- Carries a camera's arm on a column, and lets a teacher set its height over 100 mm.
- Datum: the arm's lower edge and the column's vertical centre line.
- Arm: a profile 30 mm wide and 60 mm high that butts against the front of this part. It has M8 threads in its end, on the centre line, 15 and 45 mm up.
- Column: 60 mm wide, 30 mm deep, with T-slots in its front face 15 mm either side of the centre line. A clamp bar runs in each, with M6 threads 8 mm below the arm and 8 mm above it.
- The part must not turn on the column when loosened.
- Below the arm, 29 mm is free before another carriage.
- Load: a hand pressing down with 100 N on the camera, 223 mm in front of the column.
- Dry classroom, 100 a year.

One plate lies between arm and column, so both joints have to fit into its thickness. It is milled from 6061 aluminium on both sides, 70 mm wide and 100 mm high.

The plate is 8 mm thick. Two lips, 4 mm high, reach back round the column. The space between them is 60.5 mm for the 60 mm column, so a loosened slide still points forward.

Two M8 screws enter the arm from the column's side. Their heads are countersunk flush, because that face slides on the column. Four 6.6 mm clamp holes sit just below and above the arm, where a key reaches the screws from the front. An M6 head clears the arm by 3 mm.

Spreading the clamps 76 mm apart also keeps their forces low. The hand's 100 N makes 22 N m, which pulls each upper clamp screw with about 135 N. The arm's upper M8 screw takes some 430 N.

CAD program (CadQuery, mm):

```python
"""Camera slide."""

import cadquery as cq

CLEAR = {3: 3.4, 4: 4.5, 5: 5.5, 6: 6.6, 8: 9.0}
SUNK_HEAD = {5: (11.2, 3), 8: (17.92, 5)}  # diameter, key
LEAD_IN = 0.5
LARGE = 30
COLUMN_W = 2 * LARGE
ARM_Z = 433  # the arm's middle; like the other _Z heights, above the product's base plate
SLIDE_W, SLIDE_T, SLIDE_LIP, SLIDE_PLAY = 70, 8, 4, 0.5
CAMERA_SLIDE_Z = 388
CAMERA_SLIDE_H = 100
CAMERA_CLAMP_Z = (395, 471)


def cell_centres(size, cells):
    return [(k - (cells - 1) / 2) * size for k in range(cells)]


CAMERA_SLIDE_HOLES = [(x, z - CAMERA_SLIDE_Z) for x in cell_centres(LARGE, 2) for z in CAMERA_CLAMP_Z], [(0, ARM_Z + z - CAMERA_SLIDE_Z) for z in cell_centres(LARGE, 2)]


def slide(height, clamps, sunk, sunk_d):
    """A plate whose two lips embrace the column; z = 0 is its front, y runs up from its lower edge, 15 mm below the arm's."""
    floor = cq.Workplane("XY", origin=(0, 0, SLIDE_T))
    column = floor.box(COLUMN_W + SLIDE_PLAY, height, SLIDE_LIP, centered=(True, False, False))
    return (
        cq.Workplane("XY")
        .box(SLIDE_W, height, SLIDE_T + SLIDE_LIP, centered=(True, False, False))
        .cut(column)
        .edges("|Y and >Z")
        .chamfer(LEAD_IN)
        .copyWorkplane(floor)
        .pushPoints(clamps)
        .hole(CLEAR[6])
        .pushPoints(sunk)
        .cskHole(CLEAR[sunk_d], SUNK_HEAD[sunk_d][0], 90)
    )


result = slide(CAMERA_SLIDE_H, *CAMERA_SLIDE_HOLES, 8)
```
